Design the back plate of the bracket that holds a breaker's opening spring. It joins two upright cheeks to a mounting face in the housing.

Datum: the mounting face, and the middle of its two M10 threads. These lie one above the other, 26 mm apart. The face is 50 mm high, centred on the datum, and reaches at least 40 mm to each side.

The cheeks are 6 mm steel plates with 50 mm between their inner faces. Their rear edges lie on the mounting face over its full height, and they are welded to your plate. They carry the spring's pivot 119 mm in front of the face.

The spring presses the pivot down with up to 1.5 kN and lets go suddenly at each opening. The bracket must unbolt from the front. We build 150 a year.

The spring's force hangs well in front of the bolts: 1.5 kN x 119 mm = 179 N m, which tries to tip the bracket off its face. Turning about the lower edge, the upper bolt takes about 4.3 kN and the lower 1.3 kN.

The plate spans the 50 mm between the cheeks, with the bolts in the middle. At 10 mm thick, its section through the two 11 mm holes is (50 - 22) x 10²/6 = 467 mm³. The bending there is 5.6 kN x 50/4 = 70 N m, or 150 MPa. S355 carries that with room for the sudden release.

So it is a plain block, 50 x 50 x 10 mm, laser cut and drilled. It fills the mounting face's height, which puts the lower edge as far as possible from the upper bolt. It is zinc plated after the cheeks are welded on.

The model, in OpenSCAD:

```openscad
// Spring bracket, drawn where it stands in the breaker: the brief's datum
// is at x = 215, y = -16, z = 911. The front is toward -y, and z points up.

$fn = 96;

eps = 0.01;

CLEAR_10 = 11;  // clearance hole for M10
SHIELD_T = 3;
UPRIGHT_T = 5;
FRAME_Y = SHIELD_T + UPRIGHT_T;
HOUSING_T = 4;
BACK = FRAME_Y - HOUSING_T;
CHEEK_T = 6;
OPENING_X = 215;
LUG_SEAT = BACK - 20;
LUG_Z = [886, 936];
BRACKET_HALF = 31;
BRACKET_Y = [LUG_SEAT - 10, LUG_SEAT];
BRACKET_BOLTS = [for (z = about((LUG_Z[0] + LUG_Z[1]) / 2, 26)) [OPENING_X, z]];

function about(middle, width) = [middle - width / 2, middle + width / 2];

module block(x, y, z) {
    translate([x[0], y[0], z[0]])
        cube([x[1] - x[0], y[1] - y[0], z[1] - z[0]]);
}

// Holes along Y over span, at centres (x, z).
module holes(span, d, centres) {
    for (c = centres)
        translate([c[0], span[1] + eps, c[1]])
            rotate([90, 0, 0])
                cylinder(d = d, h = span[1] - span[0] + 2 * eps);
}

difference() {
    block(about(OPENING_X, 2 * (BRACKET_HALF - CHEEK_T)), BRACKET_Y, LUG_Z);
    holes(BRACKET_Y, CLEAR_10, BRACKET_BOLTS);
}
```
